Please design the front control panel of a bench-top glue dispenser, 300 a year. It leans back 18° from vertical. Datum: the middle of its lower front edge, with x across and h up the slope.

It is held by M4 threads in three posts, 10 wide, at x = 0 and ±246.5, h = 5.5 and 55.5. The posts touch its back from h = 1.8 up. From about 4 behind the face they also fill the space down to the lower edge.

It carries these controls at h = 30.5:
- stop button, 16 mm thread, x = -17
- start button, 16 mm thread, x = 18
- gauge with a 40 mm case, x = 68
- regulator with a 30 mm neck, x = 129

The side walls stand at x = ±253.5, and a cover's edge lies at h = 62. A vertical strip stands 16 behind the lower edge, and the gap between them must be closed against fingers and drips. Operators press the buttons all day. The panel must be earthed through its screws.

The panel has to stay flat under a thumb and close the gap to the strip behind it. One folded sheet does both, so I cut it by laser from 1.5 mm DC01 steel, bend it once and powder-coat it.

The face is 504 wide, which leaves 1.5 to each side wall, and ends at h = 61, 1 below the cover. The lower edge is folded back by 108°. On a panel that leans 18°, this brings the 15 mm lip level, and it ends about 1 short of the strip. It also stiffens the long edge below the buttons.

The posts would run into that lip, so it has a gap 12 wide at each of them. The two outer gaps run out at the panel's ends.

The gaps start at the back of the face, parallel to it, and run down through the fold's rounding and the lip. The posts still close them, but for slits of at most 2 beside each post.

Gaps in the lip alone would not do. The inside of the fold is rounded up to h = 2.8, and the posts' lower front corners, at h = 1.8, would run 0.4 into it. With the rounding cut away there, the panel seats on the posts from h = 1.8 up, and its face keeps its full thickness.

The holes are 16.2 for the buttons, 41 for the gauge and 30.5 for the regulator. Six 4.5 holes take the M4 screws. Toothed washers under their heads bite through the powder and earth the panel.

The lower three screw holes end 0.4 from the fold's rounding, and the gaps run through it. Cut in the flat blank, they would be distorted by the bend, so I have these holes drilled and the gaps milled, flush with the back of the face, after bending and before the powder.

The model, in CadQuery:

```python
"""Control panel. y is h, and z points out of the face; the sharp corner of the fold lies at h = -0.6."""

from math import cos, radians, sin
import cadquery as cq

CLEARANCE = {3: 3.4, 4: 4.5, 5: 5.5, 6: 6.6, 8: 9}
SHEET = 1.5
PANEL_W, PANEL_H, PANEL_TILT = 504, 61, 18
PANEL_SCREW_XS, PANEL_SCREW_HS = (-246.5, 0, 246.5), (5.5, 55.5)
STOP_X, START_X, GAUGE_X, REGULATOR_X = -17, 18, 68, 129
BUTTON_HOLE, GAUGE_HOLE, REGULATOR_HOLE = 16.2, 41, 30.5
POST_W = 10


def make_control_panel():
    tilt, lip, r = radians(PANEL_TILT), 15, 1
    outer = (-0.6, 0)
    inner = (-0.6 + SHEET * cos(tilt) / (1 - sin(tilt)), -SHEET)
    lip_end = (-0.6 + lip * sin(tilt), -lip * cos(tilt))
    lip_back = (lip_end[0] + SHEET * cos(tilt), lip_end[1] + SHEET * sin(tilt))

    plate = (
        cq.Workplane("YZ")
        .polyline([(PANEL_H, 0), outer, lip_end, lip_back, inner, (PANEL_H, -SHEET)])
        .close()
        .extrude(PANEL_W / 2, both=True)
    )
    plate = plate.edges(cq.selectors.NearestToPointSelector((0, *outer))).fillet(r + SHEET)
    plate = plate.edges(cq.selectors.NearestToPointSelector((0, *inner))).fillet(r)

    # room for the posts, milled after bending, flush with the back of the face
    notches = (
        cq.Workplane("XY", origin=(0, 0, -SHEET))
        .pushPoints([(x, 0) for x in PANEL_SCREW_XS])
        .rect(POST_W + 2, 12)
        .extrude(-lip)
    )
    return (
        plate.cut(notches)
        .copyWorkplane(cq.Workplane("XY"))
        .pushPoints([(x, PANEL_H / 2) for x in (STOP_X, START_X)])
        .hole(BUTTON_HOLE, SHEET)
        .pushPoints([(GAUGE_X, PANEL_H / 2)])
        .hole(GAUGE_HOLE, SHEET)
        .pushPoints([(REGULATOR_X, PANEL_H / 2)])
        .hole(REGULATOR_HOLE, SHEET)
        .pushPoints([(x, h) for x in PANEL_SCREW_XS for h in PANEL_SCREW_HS])
        .hole(CLEARANCE[4], SHEET)  # the lower three after bending
    )


result = make_control_panel()
```
